Design the belly of a toy drone, 100,000 a year. It holds cell and camera, and closes four hollow arms against a 0.47 N m twist. It must survive a 1 m fall at 170 g. Datum: craft's centre, ground; nose to −y.

- Canopy edge: z 55, 92 x 56 mm.
- Arms: at 45°, open below at z 49; channel 10.5 wide at radius 35, 9 beyond 54. Wall ribs 1.5 long, 1.3 proud at 42, 61, 65.5, 70.
- Arm bosses: radius 33, z 50.2 (1.7 screw); radius 58, z 51.6 (1.4 screw).
- Pod cover's ear: 4.7 across, radius 73.5.
- Leg pegs: 4 x 7, barbed, radius 50.6, shoulder z 48.
- Cell: 25 x 42 x 8, enters through a separate 27.5-wide tail hatch from y 26.5. The hatch's 14.7-wide tongue runs forward to y 10 and fills a thumb notch in the floor under the cell.
- Camera board: 22 x 11.6, z 45, holes (±8.5, −28.5).
- Camera bezel: 9.7 square, z 47.7; its ears seat at y −39.6.
- Headlamps: 9.8 across, x ±14.7, z 55.

The twist decides the shape. An arm that is open below shears far too easily, so four strips, 1.2 mm thick, run out from the belly into the arms. Slots with 0.15 mm of play take the arms' ribs, so that shear passes from wall to strip. Two screws an arm pull each strip up, and its end forks round the pod cover's ear.

Belly and strips are one ABS moulding with 1 mm walls, which suits 100,000 a year. It draws vertically. The bezel's window and the six nose vents face forward and need one slide.

The cell lies between rails 26 mm apart, which gives 0.5 mm a side, and they flare at the tail to guide it in. Rails, stop and camera bosses stand on the floor with 0.5 mm radii, as a fall loads them there. The leg sockets are 4.1 mm bores, 7 mm deep, with a tapered mouth. Their tops are left open for the barbs to catch.

The model, in CadQuery:

```python
"""Lower frame. The belly with the battery bay, and the four strips that close the arms from below."""

import cadquery as cq
from math import copysign, hypot, radians, sqrt, tan

SPACING = 140
ARM_R = SPACING / sqrt(2)  # centre of the craft to a rotor shaft
ARMS = {"front right": 225, "front left": 315, "rear left": 45, "rear right": 135}  # heading of each arm
WALL = 1.0
DRAFT = 1.0
SHUT_OFF = 3.0  # draft where steel shuts on steel
GAP = 0.15  # between mouldings that only meet
SMALL_PILOT = 1.1
SMALL_CLEAR = 1.7
SMALL_BORE = 2.9
SHELL_CLEAR = 2.1
SHELL_BORE = 3.6
SHELL_CUP = 5.6
SHELL_GRIP = 1.4
PILOT_L = 5.5
SEAM_Z = 55
SEAM = [(0, -42), (8, -41.7), (15.3, -39.3), (22.4, -33.2), (26.9, -23), (27.9, -9.5), (27.7, 6), (26, 20), (20.3, 33), (11.5, 44.5), (0, 50)]
BELLY = [
    (SEAM_Z, SEAM),
    (49.5, [(0, -41.7), (7.9, -41.4), (15.2, -39.2), (21.9, -33.3), (24.5, -22.6), (24.8, -9.5), (24.6, 6), (23.3, 19.5), (19, 31.5), (11, 42.5), (0, 47.8)]),
    (44, [(0, -41.3), (7.8, -41.1), (14.9, -39.1), (21, -33.4), (22.3, -22.2), (21.8, -9.5), (21.5, 6), (20.7, 18.5), (17.6, 29.8), (10.3, 39.8), (0, 44.7)]),
    (39.9, [(0, -40.7), (7.4, -40.5), (13.9, -38.5), (18.8, -32.8), (19.3, -21.6), (18.6, -9.5), (18.3, 6), (17.6, 17.5), (15.4, 27.6), (9.1, 36.4), (0, 40.7)]),
    (38, [(0, -38), (6.1, -37.8), (11.3, -35.8), (14.6, -30.2), (14.8, -20.4), (14.3, -9.5), (14.2, 6), (13.7, 16), (12, 24.8), (7.2, 32), (0, 35.5)]),
]
BELLY_WALL = 1.0
BELLY_Z = BELLY[-1][0]
FLOOR_Z = BELLY_Z + BELLY_WALL
GROOVE_DEPTH = 0.25
CHIN_LINE = (0.6, [(-0.5, -40.1), (7, -39.9), (13.2, -38), (17.4, -33.4)])
NOSE_LINE = (52.9, 15, 0.6)  # height, length, width
LAMP_X = 14.7
LENS_R = 4.9
LENS_FRONT = -41.8
LENS_BACK = -30.5
EYE_Z = 47.7
BEZEL = 9.7
BEZEL_SEAT = -39.6
VENT_X, VENT_SIZE, VENT_Z = 13.3, (4, 1.1), (48.2, 45.5, 42.8)
CAMERA_SCREWS = [(-8.5, -28.5), (8.5, -28.5)]
CAMERA_Z = 45
DECK_Z = 49
BELLY_SCREW_R, BELLY_CUP_Z = 33, 43.5
CELL, CELL_Y = (25, 42, 8), -19  # 802540 pouch with its protection board
RAIL_X, RAIL_TOP, RAIL_FLARE = CELL[0] / 2 + 0.5, 43.6, (0.6, 4)  # the bay's two rails, and how they open at its mouth
ROOT_R = BELLY_WALL / 2  # where rails, stop and bosses stand on the belly's floor
COVER_Y = 26.5
COVER_HALF = 13.8
THUMB_Y, THUMB_HALF = 10, 7.5  # the notch in the bay's floor, which the cover fills
ARM = [(22, 7.1, 57.2, 3, 62.4), (35, 6.25, 56.2, 2.7, 61), (42, 5.85, 55.5, 2.5, 59.7), (54, 5.5, 55, 2.4, 58.8)]
ARM_END = 84
STRIP_END, STRIP_TOP = 76.2, DECK_Z + 1.2  # of the cover under the arm
STRIP_SCREW, STRIP_SEAT, STRIP_GRIP = (58 - ARM_R, 0), 51.6, 1.2
ARM_KEYS, ARM_KEY = (42, 61, 65.5, 70), (1.5, 1.3)  # ribs on both walls that key into the strip, so that the arm twists as a closed tube
ARM_POST = (-25.5, 0)
EAR_D = 4.7
SKID_ROOT = 35.8
SKID_Z = 48
SKID_PEG = 4
SKID_PEG_L = 7
SKID_SOCKET_X = SKID_ROOT * sqrt(2) - ARM_R
ARM_PLACES = {name: cq.Location((0, 0, 0), (0, 0, 1), heading) * cq.Location((ARM_R, 0, 0)) for name, heading in ARMS.items()}
LEVEL = cq.Plane.XY()
FRONT = cq.Plane((0, 0, 0), xDir=(-1, 0, 0), normal=(0, 1, 0))  # a sketch's y is up; its normal runs toward the tail


def lean(height, draft=DRAFT):
    return abs(height) * tan(radians(draft))


def peg(x, y, z0, z1, d, draft=DRAFT, plane=LEVEL):
    """A round boss or core pin, d across at z0 and narrowing toward z1."""
    foot, way = plane.toWorldCoords((x, y, z0)), plane.zDir * copysign(1, z1 - z0)
    if not draft:
        return cq.Solid.makeCylinder(d / 2, abs(z1 - z0), foot, way)
    return cq.Solid.makeCone(d / 2, d / 2 - lean(z1 - z0, draft), abs(z1 - z0), foot, way)


def pilot(x, y, z, way, d):
    """A tapping screw's hole from z, upward (way 1) or downward (-1): d across at mid-depth, with a lead-in."""
    r, slope = d / 2, lean(PILOT_L / 2, 0.6)
    profile = [(0, 0), (r + 0.25, 0), (r + slope, way * 0.3), (r - slope, way * PILOT_L), (0, way * PILOT_L)]
    return cq.Workplane("XZ").polyline(profile).close().revolve(360, (0, 0, 0), (0, 1, 0)).translate((x, y, z)).val()


def prism(points, z0, z1, draft=DRAFT, radius=0, plane=LEVEL):
    """A polygon at z0, its corners rounded by radius, narrowing toward z1."""
    turn = sum(a[0] * b[1] - a[1] * b[0] for a, b in zip(points, [*points[1:], points[0]]))
    points = points if turn > 0 else points[::-1]
    outline = cq.Wire.makePolygon([plane.toWorldCoords((x, y, z0)) for x, y in points], close=True)
    if radius:
        outline = outline.fillet2D(radius, outline.Vertices())
    rise = plane.zDir * (z1 - z0)
    if draft < 0:  # widening, with its corners kept sharp
        end = outline.offset2D(lean(z1 - z0, -draft), "intersection")[0].moved(cq.Location(rise))
        return cq.Solid.makeLoft([outline, end])
    return cq.Solid.extrudeLinear(outline, [], rise, draft)


def oblong(x, y, length, width):
    return [(x + i * length / 2, y + j * width / 2) for i, j in ((-1, -1), (1, -1), (1, 1), (-1, 1))]


def both_sides(half):
    """A whole outline from its half, which starts and ends on the centre line."""
    return [*half, *[(-x, y) for x, y in half[-2:0:-1]]]


def ring(points):
    """A smooth closed curve through the points."""
    return cq.Wire.assembleEdges([cq.Edge.makeSpline(points, periodic=True, parameters=list(range(len(points) + 1)))])


def eased(rows, count):
    """Rows at even steps of their first number, on curves through the given rows that never overshoot them."""
    steps = [b[0] - a[0] for a, b in zip(rows, rows[1:])]
    rates = [[(v - u) / h for u, v in zip(a, b)] for a, b, h in zip(rows, rows[1:], steps)]
    slopes = [rates[0], *([2 * p * q / (p + q) if p * q > 0 else 0 for p, q in zip(a, b)] for a, b in zip(rates, rates[1:])), rates[-1]]
    out = []
    for i in range(count):
        x = rows[0][0] + sum(steps) * i / (count - 1)
        k = min(sum(row[0] <= x for row in rows), len(steps)) - 1
        t, h = (x - rows[k][0]) / steps[k], steps[k]
        out.append(tuple((1 + 2 * t) * (1 - t) ** 2 * a + t * (1 - t) ** 2 * h * p + t * t * (3 - 2 * t) * b + t * t * (t - 1) * h * q for a, b, p, q in zip(rows[k], rows[k + 1], slopes[k], slopes[k + 1])))
    return out


def skin(inset=0.0):
    """The belly as a solid; with inset, the room inside it, which runs 1 past the seam."""
    rows, run = [], 0
    for (z, half), (z0, half0) in zip(BELLY, [BELLY[0], *BELLY]):
        run += sum(hypot(x - x0, y - y0, z - z0) for (x, y), (x0, y0) in zip(half, half0)) / len(half)
        rows.append((run, z, *[v for p in half for v in p]))
    grid = [[cq.Vector(x, y, row[1]) for x, y in both_sides(list(zip(row[2::2], row[3::2])))] for row in eased(rows, 14)]
    if inset:
        outer, grid = grid, []
        for i, row in enumerate(outer):
            grid.append([])
            for k, p in enumerate(row):
                along = row[(k + 1) % len(row)] - row[k - 1]
                steps = [(b[k] - a[k]).normalized() for a, b in zip(outer, outer[1:])][max(i - 1, 0):i + 1]
                normal = along.cross(sum(steps, cq.Vector(0, 0, 0))).normalized() * -1
                if i == 0:
                    q = p - normal * inset
                    grid[i].append(q + steps[0] * ((SEAM_Z + 1 - q.z) / steps[0].z))
                else:
                    grid[i].append(p - (cq.Vector(0, 0, -1) if i == len(outer) - 1 else normal) * inset)
    return cq.Solid.makeLoft([ring(row[len(row) // 2:] + row[:len(row) // 2]) for row in grid])


def arm_half(r):
    """Half the width of an arm's channel at its foot, r from the centre."""
    (r0, half0, *_), (r1, half1, *_) = [pair for pair in zip(ARM, [*ARM[1:], (ARM_END, ARM[-1][1])]) if pair[0][0] <= r][-1]
    return half0 + (half1 - half0) * (r - r0) / (r1 - r0) - WALL


def arm_keys(more=0.0):
    """The keys along an arm's walls, in plan."""
    length, proud = ARM_KEY
    return [oblong(r - ARM_R, side * arm_half(r), length + 2 * more, 2 * (proud + more)) for r in ARM_KEYS for side in (-1, 1)]


def lamp_seats():
    return [peg(side * LAMP_X, SEAM_Z, LENS_FRONT - 3, LENS_BACK + 1, 2 * LENS_R + 0.3, 0, FRONT) for side in (-1, 1)]


def arm_notch():
    edge = [(r - ARM_R, half + 0.1) for r, half, *_ in (ARM[0], ARM[2])]
    return prism([(x, -y) for x, y in edge] + edge[::-1], DECK_Z, SEAM_Z + 1, -SHUT_OFF)


def cover_opening():
    """The belly's tail, and the notch at which a thumb meets the cell."""
    tail = prism(oblong(0, COVER_Y + 20, 2 * COVER_HALF + 0.2, 40), BELLY_Z - 1, DECK_Z, SHUT_OFF)
    return [tail, prism(oblong(0, THUMB_Y + 15, 2 * THUMB_HALF, 30), BELLY_Z - 1, FLOOR_Z + 1, SHUT_OFF, 6)]


def nose_openings():
    """The bezel's window, the line over it and the six vents."""
    window = prism(oblong(0, EYE_Z, BEZEL + 0.25, BEZEL + 0.25), -38, -48, -DRAFT, 1.5, FRONT)
    vents = [prism(oblong(side * VENT_X, z, *VENT_SIZE), -33, -48, -0.6, 0.4, FRONT) for side in (-1, 1) for z in VENT_Z]
    line = prism(oblong(0, *NOSE_LINE), -41.45, -48, -DRAFT, 0, FRONT)
    return [window, line, *vents]


def strip_holes():
    """What is cored from below in one arm's cover."""
    x = BELLY_SCREW_R - ARM_R
    return [
        peg(x, 0, BELLY_CUP_Z - 3, STRIP_TOP - SHELL_GRIP, SHELL_BORE + 0.2),
        peg(x, 0, BELLY_CUP_Z, STRIP_TOP, SHELL_CLEAR, 0),
        peg(*STRIP_SCREW, DECK_Z, STRIP_SEAT - STRIP_GRIP, SMALL_BORE + 0.1),
        peg(*STRIP_SCREW, DECK_Z, STRIP_SEAT, SMALL_CLEAR, 0),
        peg(SKID_SOCKET_X, 0, SKID_Z, SKID_Z + SKID_PEG_L, SKID_PEG + 0.1, 0.6),
        peg(SKID_SOCKET_X, 0, SKID_Z, SKID_Z + 0.6, SKID_PEG + 0.7, 30),
    ]


def tracks(width, line, foot, height):
    """Upright strips along a line in plan, on both sides of the body."""
    path = cq.Wire.makePolygon([cq.Vector(x, y, foot) for x, y in line]).fillet(2)
    strip = cq.Solid.extrudeLinear(path.offset2D(width / 2)[0], [], cq.Vector(0, 0, height))
    return cq.Workplane(obj=strip).mirror("YZ", union=True)


def together(solids):
    return cq.Workplane("XY").newObject(list(solids))


def on_arms(*solids):
    """The solids, repeated at each of the four arms."""
    return together(solid.moved(place) for place in ARM_PLACES.values() for solid in solids)


edge = [(r - ARM_R, half - WALL - 0.15) for r, half, *_ in [(30, *ARM[1][1:]), *ARM[1:]]] + [(STRIP_END - ARM_R, ARM[-1][1] - WALL - 0.15)]
strip = (
    cq.Workplane("XY", origin=(0, 0, DECK_Z))
    .polyline([(x, -y) for x, y in edge] + edge[::-1])
    .close()
    .extrude(STRIP_TOP - DECK_Z)
)
# the fork passes the pod base's ear
strip = strip.cut(
    cq.Workplane("XY", origin=(ARM_POST[0] + 2, 0, DECK_Z))
    .slot2D(EAR_D + 4.5, EAR_D + 0.5)
    .extrude(STRIP_TOP - DECK_Z)
)
strip = strip.cut(together(prism(key, DECK_Z, STRIP_TOP, 0) for key in arm_keys(GAP)))
strip = (
    strip.union(peg(SKID_SOCKET_X, 0, DECK_Z, SKID_Z + SKID_PEG_L, SKID_PEG + 2.3, 0.6))
    .union(peg(SKID_SOCKET_X, 0, DECK_Z, SKID_Z, SKID_PEG + 2.8, 20))
    .union(peg(*STRIP_SCREW, DECK_Z, STRIP_SEAT, SMALL_BORE + 2.2))
)

flare, mouth = RAIL_FLARE
rail = [(RAIL_X, CELL_Y), (RAIL_X, COVER_Y - mouth), (RAIL_X + flare, COVER_Y - 0.3)]
rail += [(x + WALL, y) for x, y in rail[::-1]]
inside = cq.Workplane(obj=prism(oblong(0, 0, 2 * RAIL_X + 6, 2 * COVER_Y + 12), BELLY_Z, FLOOR_Z, 0))
inside = inside.union(together([
    *[prism([(side * x, y) for x, y in rail], BELLY_Z, RAIL_TOP, 0.6) for side in (-1, 1)],
    prism(oblong(0, CELL_Y - 1, 14, 1.35), BELLY_Z, 43.1, 0.6),
    *[peg(*p, BELLY_Z, CAMERA_Z, 3.7) for p in CAMERA_SCREWS],
]))
roots = cq.selectors.BoxSelector(
    (-RAIL_X - 2, -COVER_Y - 5, FLOOR_Z - 0.1), (RAIL_X + 2, COVER_Y + 5, FLOOR_Z + 0.1), boundingbox=True
)
inside = inside.edges(roots).fillet(ROOT_R)
inside = inside.union(together(
    prism(oblong(side * (BEZEL / 2 + 0.9), BEZEL_SEAT - 1.95, 1.4, 4), BELLY_Z, EYE_Z + 4, 0.5) for side in (-1, 1)
))
inside = inside.intersect(skin(BELLY_WALL / 2))

outside = skin()
groove = tracks(*CHIN_LINE, BELLY_Z - 1, 4).cut(outside.moved(cq.Location((0, 0, GROOVE_DEPTH))))
belly = (
    cq.Workplane(obj=outside)
    .cut(groove)
    .cut(on_arms(arm_notch()))
    .union(on_arms(strip.val()))
    .cut(skin(BELLY_WALL))
    .union(inside)
    .union(on_arms(peg(BELLY_SCREW_R - ARM_R, 0, STRIP_TOP, BELLY_CUP_Z, SHELL_CUP + 0.2, 0.6)))
    .cut(on_arms(*strip_holes()))
    .cut(together(pilot(*p, CAMERA_Z, -1, SMALL_PILOT) for p in CAMERA_SCREWS))
    .cut(together([*lamp_seats(), *nose_openings(), *cover_opening()]))
)

result = belly
```
